Two of these tie a drone's removable wing to its fuselage, so we need 600 a year. Each is glued upright into a 3.2 mm slot in the foam wing and must catch on the fuselage without tools.

Take the wing's leading edge, at its flat underside, as datum. The spar, an 18 mm tube, runs through at 70 mm aft and 12 mm up. The wing's top is about 22 mm up at 34 mm aft, 24 at 70 and 21 at 130; leave at least 3 mm of foam over the rib. A fixed 4 mm cross rod lies 40 mm aft and 39.5 mm below. The wing is lowered 8 mm too far forward, then slides aft and must stop on the rod.

Behind 84 mm aft the wing rests on a seat level with the underside. Two horns reach 11 mm forward from the seat, each 0.2 mm inside a rib's inner face, and centre the wing. In a hard pitch command the rod holds each rib down with 82 N.

The slot sets the thickness, so this is 3 mm plywood, cut on the laser. All the work is in the outline.

A leg drops from the wing to the cross rod and ends in a hook that opens aft. Its mouth is 6.6 mm wide and narrows to a 4.2 mm seat, so the rod finds its way in, and the closed end stops the wing. The wing pulls the hook's lower lip up against the rod. Beside the rod the leg is 15.9 mm wide; pull and bending from 82 N make about 8 MPa there.

The leg's heel ends 82 mm aft, 2 mm short of the seat, so that the hook stops the wing and not the heel. Its last 9 mm run beside a horn, which centres the wing there; the rest of the rib has nothing below the wing for the horn to guide. 

The top keeps 3.4 mm under the wing's surface. An 18.2 mm spar hole would just break through there, so I open it with a clean 12 mm gap. The rib still wraps round more than three quarters of the tube.

The model, in CadQuery:

```python
"""Root rib. Its hook slides aft over the cross rod, and stops on it with the wing's screws over their nuts."""

import math
import cadquery as cq

PLY = 3
PLAY = 0.2  # glue gap in plywood and foam, across
SEAT_Y = (96, 168)
CROSS_ROD, CROSS_ROD_AT = (4, 140), (40, 158.5)  # diameter, length; y and z
WING_Z, CHORD, NOSE_Z, EDGE_T = 198, 242, 6, 3.2  # a trailing edge that the foam fills
AEROFOIL = [(0.0125, 0.245), (0.05, 0.55), (0.1, 0.745), (0.2, 0.945), (0.3, 1), (0.4, 0.985), (0.6, 0.8), (0.8, 0.45)]  # share of the chord, share of the crown
WING = [  # x, leading edge, crown
    (520, 0, 19), (600, 5, 18.2), (680, 13, 17), (750, 22, 15.6), (780, 31, 14.4), (800, 48, 12.8),
    (816, 77, 10.6), (828, 116, 8), (839, 168, 4.8), (848, 218, 1.6)]
WING_SKIN = 3.4
SPAR = (18, 16, 1000)  # outside, inside, length; its 45 degree plies keep the booms from twisting the wing
SPAR_AT, SPAR_MOUTH = (70, PLY + SPAR[0] / 2), 12  # farther out it lies on 3 mm plywood plates; the ribs close round it but for this gap
RIB_Y = (22, 130)


def even(rows, count):
    """Rows at even steps, on curves that pass through the given ones and never overshoot them."""
    steps = [math.hypot(b[0] - a[0], max(abs(v - u) for u, v in zip(a[1:], b[1:]))) for a, b in zip(rows, rows[1:])]
    rates = [[(v - u) / h for u, v in zip(a, b)] for a, b, h in zip(rows, rows[1:], steps)]
    slopes = [rates[0], *([2 * p * q / (p + q) if p * q > 0 else 0 for p, q in zip(a, b)] for a, b in zip(rates, rates[1:])), rates[-1]]
    out = []
    for i in range(count):
        s, k = i * sum(steps) / (count - 1), 0
        while k < len(steps) - 1 and s > steps[k]:
            s, k = s - steps[k], k + 1
        t, h = s / steps[k], steps[k]
        out.append([(1 + 2 * t) * (1 - t) ** 2 * a + t * (1 - t) ** 2 * h * p + t * t * (3 - 2 * t) * b + t * t * (t - 1) * h * q
                    for a, b, p, q in zip(rows[k], rows[k + 1], slopes[k], slopes[k + 1])])
    return out


def wing_top(y):
    """Height of the inner wing's back."""
    curve = even([(0, 0), *((s * CHORD, h) for s, h in AEROFOIL), (CHORD, 0)], 243)
    return NOSE_Z + (EDGE_T - NOSE_Z) * y / CHORD + WING[0][2] * min(curve, key=lambda p: abs(p[0] - y))[1]


def rib_outline():
    """The back of a plywood rib, from its tail to its nose."""
    return [(y, round(wing_top(y) - WING_SKIN, 1)) for y in (RIB_Y[1], 100, SPAR_AT[0], 45, RIB_Y[0] + 12)]


y, z, r = CROSS_ROD_AT[0], CROSS_ROD_AT[1] - WING_Z, (CROSS_ROD[0] + PLAY) / 2
heel = SEAT_Y[0] - 12 - 2  # 2 mm short of the front seat, beside its horn

rib = (
    cq.Workplane("XY")
    .polyline([
        (RIB_Y[0], 8), (RIB_Y[0], z - 4), (RIB_Y[0] + 6, z - 10), (y + 5, z - 10), (y + 5, z + 8), (y + 14, -14), (heel, -8), (heel, 0),
        (RIB_Y[1], 0), *rib_outline()])
    .close()
    .extrude(PLY)
)

# the hook's mouth, flared aft
rod_slot = (
    cq.Workplane("XY", origin=(y, z, 0))
    .moveTo(0, -r)
    .lineTo(3, -r)
    .lineTo(5, -r - 1.2)
    .lineTo(5, r + 1.2)
    .lineTo(3, r)
    .lineTo(0, r)
    .threePointArc((-r, 0), (0, -r))
    .close()
    .extrude(PLY)
)

# the spar's seat, open at the top
spar_seat = cq.Workplane("XY", origin=(*SPAR_AT, 0)).circle((SPAR[0] + PLAY) / 2).extrude(PLY)
spar_mouth = cq.Workplane("XY", origin=(*SPAR_AT, 0)).rect(SPAR_MOUTH, SPAR[0], centered=(True, False)).extrude(PLY)

result = rib.cut(rod_slot).cut(spar_seat).cut(spar_mouth)
```
